The high-voltage winding of a dry-type coil has two layers, 300 mm high. Its strip starts at the top of the inner layer, runs down, climbs to the outer layer at the bottom and returns to the top. Up to 252 V therefore stands between the layers at the top, and almost nothing at the bottom.

Design the insulation that parts them. Its seat is 168 x 234 mm with 42 mm corners, centred on the coil: the inner layer at the sides, duct sticks at front and rear. The outer layer is wound on top of it. At the bottom the climbing strip needs the last 20 mm free. Above the top, sleeved conductors pass from 9.5 mm past the winding.

Each layer has 8 mm of depth, insulation included. It runs at up to 220 °C. Yearly need: 2,400.

The voltage is greatest at the top, so that is where the sheet has to reach past the metal. It stands 8 mm above the winding, which makes the path over its edge about 16 mm and leaves 1.5 mm below the nearest sleeved conductor.

At the bottom it stops 20 mm short, and the strip passes from layer to layer without cutting or creasing it. The few turns left uncovered there differ by about 20 V at most, which the strip's own wrapping can hold. The sheet is therefore 288 mm high, with its middle 14 mm above the coil's.

It is aramid paper, 0.38 mm thick, wound over the inner layer and sticks and later varnished. Aramid suits the 220 °C, and a thin sheet leaves 7.6 mm of the 8 mm depth for the conductor.

The part in OpenSCAD (millimetres):

```openscad
// Primary layer insulation. Lines the outer layer, and stands past the top, where the winding's whole voltage lies between the layers.

$fn = 192;

LIMB = 90;
STACK = 110;
WINDING_H = 300;
MARGIN = 8;  // tube, paper, barrier and sticks stand past the windings
TUBE_T = 2;
TUBE_R = 5;
TUBE_PLAY = 2;
LAYER = 8;
DUCT = 10;
BARRIER_T = 1;
PAPER_T = 0.38;  // aramid paper parts the layers, except where the primary's strip climbs from one to the other
CLIMB = 20;
WEDGE_T = 5;
BORE_X = LIMB / 2 + TUBE_PLAY;
BORE_Y = STACK / 2 + WEDGE_T;
SECONDARY_BUILD = TUBE_T;
BARRIER_BUILD = SECONDARY_BUILD + 2 * LAYER + DUCT;
PRIMARY_BUILD = BARRIER_BUILD + BARRIER_T;

// Width, depth and corner radius of the coil at a build over the tube's bore, outside so many end ducts.
function girth(build, ducts = 0) =
    [2 * (BORE_X + build), 2 * (BORE_Y + build + ducts * DUCT), TUBE_R + build];

module rounded_rectangle(size) {
    r = size[2];
    offset(r = r)
        square([size[0] - 2 * r, size[1] - 2 * r], center = true);
}

module sleeve(build, ducts, thickness, height) {
    linear_extrude(height = height, center = true)
        difference() {
            rounded_rectangle(girth(build + thickness, ducts));
            rounded_rectangle(girth(build, ducts));
        }
}

translate([0, 0, (MARGIN + CLIMB) / 2])
    sleeve(PRIMARY_BUILD + LAYER, 2, PAPER_T, WINDING_H + MARGIN - CLIMB);
```
